Tightening a tie rod must not crush a stack of plastic lamp housings. Your part takes the rod's pull instead and keeps the two steel carriers apart.

The stack, from the lower carrier upward: a 15 mm boss, three housings of 250 mm each, another 15 mm boss, and then a gap of 4 mm for a spring. The gap takes up 2 mm of tolerance and 1.6 mm of heat growth each way. The M10 tie rod runs through the middle of everything. Housings and bosses have 16.5 mm holes and must slide freely over your part.

Allow 2 kN of pull in the rod. The part is hidden in the stack but sees damp air, -20 to 65 °C. Four go in each machine, 160 a year.

The length follows from the stack: 15 + 3 x 250 + 15 + 4 = 784 mm. The last 4 mm matter most, because at 780 mm the carriers would press on the plastic itself.

Between a 10 mm rod and a 16.5 mm hole, a tube of 16 x 2 mm fits well. It leaves 1 mm round the rod and 0.25 mm round the outside. In 6063 aluminium it needs no coat in damp air, which would eat into that small outer gap.

At 2 kN the 88 mm² section carries 23 MPa. Heat adds to that: from 20 to 65 °C the aluminium tube grows 0.4 mm more than the steel rod, so a rod tightened to 2 kN then pulls about 4.1 kN, which makes 47 MPa. As a column with free-turning ends the tube would buckle at about 2.4 kN, so in the heat it depends on its ends being held. Ends held quite fast would raise the limit to 9.7 kN. The flat carriers give a good part of this, and a bowing tube soon meets the taut rod inside. The part is simply sawn to length; square ends are what count.

CAD program (FreeCAD, mm):

```python
"""Stack tube."""

import FreeCAD as App
import Part
from FreeCAD import Vector

LAMP = 250
STACK_TUBE_D = 16
STACK_TUBE_T = 2
BOSS_H = 15
STACK_PLAY = 4
STACK_TUBE_L = 3 * LAMP + 2 * BOSS_H + STACK_PLAY  # the tie rod clamps the carriers on this tube; only the spring presses the housings
outside = STACK_TUBE_D
bore = STACK_TUBE_D - 2 * STACK_TUBE_T
length = STACK_TUBE_L

tube = Part.makeCylinder(outside / 2, length)
tube = tube.cut(Part.makeCylinder(bore / 2, length))

result = tube
Part.show(result)
```
